We need the housing round a pool robot's pump rotor. Water comes in from all sides below the rotor, up to 14 m³/h, and leaves upward through the lid. No 12 mm test finger may reach the blades, from above or, with the lid open, from the sides.

Heights are from the tops of four pillars that carry the housing. These stand 41 mm from the pump's axis, at 45° to the robot's centre line, each with a cored 2.95 mm hole.
- Rotor: 58 mm across; blades from 42 to 52 mm up; hub, 15.5 mm across, and its screw to 59.4 mm.
- Motor tower: radius 25 mm, to 24 mm up; seal housing above it to 36.5 mm.
- Lid: an opening of 61 mm, its underside 77.6 mm up.
- Foam blocks: 38.5 mm to the left and right of the axis.

Pool water, and sun through the opening. 20,000 a year.

One ASA moulding does three jobs: shroud, stand and finger guard. ASA suits the sun that falls through the outlet.

The shroud's bore is about 60 mm, which leaves a little over 1 mm round the blades, and it flares at the inlet. Its top ends 0.6 mm under the lid, so the lid shuts without touching it; a little water may leak back through that gap.

Four legs stand on the pillars, each with a screw tab. Three bars between each pair of legs leave gaps whose narrowest part is under 9 mm, and a ring ties legs and bars at the foot. Their backs are flat and lean out 3.5°, so the two mould halves shut on that taper without side slides.

The grille has ten spokes and two rings, up to 1.7 mm thick and 9 mm deep. Its openings are 10 mm or less across the rings. The middle hole is 15 mm wide, but the hub below stops a finger before it reaches the blades.

The test finger tapers to a tip 4 mm thick and 8 mm wide, but is its full 12 mm from 20 mm behind the tip. The blades lie 22 mm below the grille's top, so the finger jams in the 10 mm openings before it reaches them. At the sides the blades turn only 2 mm behind the gaps' upper ends, which are at most about 7 mm wide. To rise past the shroud's lower edge to the blades, the tip would have to go in 9 mm, where the finger is nearly 9 mm thick; it sticks after 6 to 7 mm, a little over 1 mm short of the blades.

CAD program (CadQuery, mm):

```python
"""Duct. The impeller's shroud on four legs, with a guard of bars between them; the outlet grille is its top.
The pump's axis is z, and z = 0 is the pool's floor: the tops of the pillars lie at z = 146."""

import math
import cadquery as cq

WALL = 3
DRAFT = 1
CASE_SCREW = 3.5  # thread-forming screws
CLEARANCE = {CASE_SCREW: 3.9}
OUTLET_D = 60
OUTLET_Z = 223
GRILLE_Z, GRILLE_RINGS, GRILLE_SPOKES = (OUTLET_Z - 12, OUTLET_Z - 3), (8.5, 19), 10
DUCT_Z, DUCT_FOOT_Z, DUCT_FOOT_R = 187, 146, 41
DUCT_LEG, GUARD_BAR = (6, 8.5), (1.2, 1.7)  # half widths at foot and top
DUCT_SKIRT, DUCT_LEAN = 3.3, 3.5  # the legs' outside stands so far from the bore at their top, and leans out by these degrees
GUARD_FLATS = 20  # round the legs and bars
GUARD_ANGLES, GUARD_RING = (27, 45, 63), 2.4  # from each leg; width of the ring at their foot. The bars leave gaps under 9 mm, which keep fingers from the blades


def tan(degrees):
    return math.tan(math.radians(degrees))


def polar(r, degrees):
    return r * math.cos(math.radians(degrees)), r * math.sin(math.radians(degrees))


def turned(profile):
    """The profile (radius, height) revolved about z."""
    return cq.Workplane("XZ").polyline(profile).close().revolve(360, (0, 0, 0), (0, 1, 0))


def around(shape, count, start=0):
    """Copies of the shape, evenly spaced about z."""
    return [shape.rotate((0, 0, 0), (0, 0, 1), start + 360 * k / count) for k in range(count)]


def duct_legs(start):
    """What the four legs and the guard's bars may fill, from the radius start outward."""

    def leg(foot, top):
        points = [(foot, DUCT_FOOT_Z), (top, DUCT_Z + 1), (-top, DUCT_Z + 1), (-foot, DUCT_FOOT_Z)]
        return cq.Workplane("YZ", origin=(start, 0, 0)).polyline(points).close().extrude(60 - start)

    return [*around(leg(*DUCT_LEG), 4, 45), *(bar for angle in GUARD_ANGLES for bar in around(leg(*GUARD_BAR), 4, 45 + angle))]


def skirt_r(z):
    """How far the bars' outside stands from the axis."""
    return OUTLET_D / 2 + DUCT_SKIRT + (DUCT_Z - z) * tan(DUCT_LEAN)


def skirt_outline(z):
    """The outside of legs and bars in plan: each bar has a flat back."""
    return [polar(skirt_r(z) / math.cos(math.pi / GUARD_FLATS), 360 * (k + 0.5) / GUARD_FLATS) for k in range(GUARD_FLATS)]


r, (low, high) = OUTLET_D / 2, GRILLE_Z
wide, narrow = skirt_r(DUCT_FOOT_Z), skirt_r(DUCT_Z)

spoke_length, inset = r + 1 - GRILLE_RINGS[0], (high - low) * tan(DRAFT)
spoke = (
    cq.Workplane("XY", origin=(GRILLE_RINGS[0] + spoke_length / 2, 0, low))
    .rect(spoke_length, 1.7)
    .workplane(offset=high - low)
    .rect(spoke_length - 2 * inset, 1.7 - 2 * inset)
    .loft(ruled=True)
)

hollow = turned([(0, DUCT_FOOT_Z), (wide - 2.6, DUCT_FOOT_Z), (narrow - 2.4, DUCT_Z), (0, DUCT_Z)])
skirt = (
    cq.Workplane("XY", origin=(0, 0, DUCT_FOOT_Z))
    .polyline(skirt_outline(DUCT_FOOT_Z))
    .close()
    .workplane(offset=DUCT_Z - DUCT_FOOT_Z)
    .polyline(skirt_outline(DUCT_Z))
    .close()
    .loft(ruled=True)
    .cut(hollow)
)

foot_top = DUCT_FOOT_Z + WALL
ring = (
    cq.Workplane("XY", origin=(0, 0, DUCT_FOOT_Z))
    .circle(skirt_r(foot_top) + GUARD_RING)
    .polyline(skirt_outline(foot_top))
    .close()
    .extrude(WALL)
)

foot_start, foot_end = r + 4, DUCT_FOOT_R + 4.5
foot = (
    cq.Workplane("XY", origin=((foot_start + foot_end) / 2, 0, DUCT_FOOT_Z))
    .rect(foot_end - foot_start, 10)
    .extrude(WALL)
    .edges("|Z")
    .fillet(1)
)
screw_hole = cq.Workplane("XY", origin=(DUCT_FOOT_R, 0, DUCT_FOOT_Z)).circle(CLEARANCE[CASE_SCREW] / 2).extrude(WALL)

duct = turned([(narrow - 2.4, DUCT_Z), (narrow - 0.1, DUCT_Z), (r + 2.8, DUCT_Z + 4), (r + 2.3, OUTLET_Z), (r, OUTLET_Z), (r - 0.2, low),
               (r + 0.2, DUCT_Z + 3)])
for c in GRILLE_RINGS:
    duct = duct.union(turned([(c - 0.85, low), (c + 0.85, low), (c + 0.7, high), (c - 0.7, high)]))
for piece in around(spoke, GRILLE_SPOKES, 90):
    duct = duct.union(piece)
for leg in duct_legs(r):
    duct = duct.union(skirt.intersect(leg))
for piece in around(foot, 4, 45):
    duct = duct.union(piece)
duct = duct.union(ring)
for hole in around(screw_hole, 4, 45):
    duct = duct.cut(hole)

result = duct
```
